On a scrubber's steel shelf a water tank stands behind the electronics, and water spilt round the tank must not run forward to them but off the shelf's open rear edge. The shelf is a 3 mm sheet with upturned side flanges, 817 mm apart inside and 28 mm high above its top face, with an inside bend radius of 3 mm; between the tank and the electronics' housing 20 mm of bare shelf is free across the full width. This part closes that strip, sees no load but water and the odd knock during assembly, and is needed 300 times a year.

A plain upright strip does this: 3 mm S235, laser cut, 816.4 mm long and 28 mm high. That height brings it level with the side flanges; more would not hold more water, which would then run over the flanges.

Its lower corners are rounded to 3 mm so that they sit in the shelf's bends, and 0.3 mm of room at each end lets it drop in between the flanges. The weld has to close these gaps and the foot, so it must run the full length to be watertight.

The same thickness and steel as the shelf make that weld easy and let both be powder coated together. At 3 mm it takes little of the 20 mm strip, which leaves room for the torch before tank and electronics are fitted.

CAD program (CadQuery, mm):

```python
"""Dam. Keeps what is spilt round the dirty tank from the electrics; it runs off the shelf's back."""

import cadquery as cq

FRAME_Y = 413
SHELF_T = 3
SHIM = 1.5
SHELF_Y = FRAME_Y - SHIM
DAM_H = 28

half = SHELF_Y - SHELF_T - 0.3

result = (
    cq.Workplane("XY")
    .box(SHELF_T, 2 * half, DAM_H, centered=(False, True, False))
    .edges("|X and <Z")
    .fillet(SHELF_T)
)
```
